On a carrier's driven axle, a sprocket hub and a bearing's inner ring must be held exactly 16 mm apart. The shaft between them is 44.96 mm in diameter. The hub's end face is 76 mm across, and the ring measures 45 mm inside and 56.8 mm outside. The hub's 45 mm bore has a chamfer of 0.8 mm, and its keyway, 14 mm wide, opens into the end face and reaches 26.3 mm from the axis. An M12 bolt in the shaft's end clamps the whole row together with up to 40 kN, and all of it turns as one at up to 82 rpm. Design the spacer that goes between. It is slid on by hand during assembly and must come off again for service. The surroundings are inside the hull, with some chain oil and damp. Make 200 a year.

Only the clamping force loads this part, since everything turns together. A plain ring is enough, and what counts is its length and two parallel end faces; if they weren't parallel, the bolt would bend the shaft.

The outside is 54 mm, a little less than the bearing's ring, so it can press on nothing but that ring. The bore is 45.2 mm, 0.24 mm over the shaft, and slides on by hand. Chamfers of 0.5 mm at all edges help it on and keep burrs off the faces. What is left of each face is 530 mm², so 40 kN presses on the ring with 75 MPa. On the hub, chamfer and keyway leave only about 456 mm² in contact, which makes 88 MPa.

Steel would carry that too. I take 7075-T6 aluminium, which is strong enough by a wide margin and weighs about 31 g where steel would weigh 86 g. It is turned from tube, so little has to be bored out, and parted off at 16.5 mm; the cut end is then faced to 16 mm, parallel to the first, and chamfered.

CAD program (build123d, mm):

```python
"""Short sleeve."""

from build123d import *

RAIL_Z = 262
UNIT_RING = (3, 52.2)
SHIM_T = 1
UNIT_Z = RAIL_Z - SHIM_T
LANE_Z = 369
SPROCKET_L = 70
WHEEL_L = 60
SLEEVE_D = 54
SLEEVE_BORE = 45.2
LONG_SLEEVE = LANE_Z - SPROCKET_L / 2 - UNIT_Z + UNIT_RING[0]
SHORT_SLEEVE = LONG_SLEEVE - WHEEL_L


def outline(*corners):
    """A face through (x, y) corners; a third number is that corner's radius."""
    points = [Vector(c[0], c[1]) for c in corners]
    face = Face(Wire.make_polygon(points))
    if face.normal_at().Z < 0:
        face = Face(Wire.make_polygon(points[::-1]))
    for corner, point in zip(corners, points):
        if len(corner) > 2:
            face = face.fillet_2d(corner[2], [face.vertices().sort_by_distance(point)[0]])
    return face


def half_section(*corners):
    """A face of (radius, z) corners, to be revolved about z."""
    return Plane.XZ * outline(*corners)


def sleeve_profile(outer, bore, length, edge=0.5):
    """Outside and bore of a chamfered sleeve, each from z = 0 up."""
    return ([(outer / 2 - edge, 0), (outer / 2, edge), (outer / 2, length - edge), (outer / 2 - edge, length)],
            [(bore / 2 + edge, 0), (bore / 2, edge), (bore / 2, length - edge), (bore / 2 + edge, length)])


def turned(outside, bore):
    with BuildPart() as piece:
        revolve(half_section(*outside, *bore[::-1]), Axis.Z)
    return piece.part


result = turned(*sleeve_profile(SLEEVE_D, SLEEVE_BORE, SHORT_SLEEVE))
```
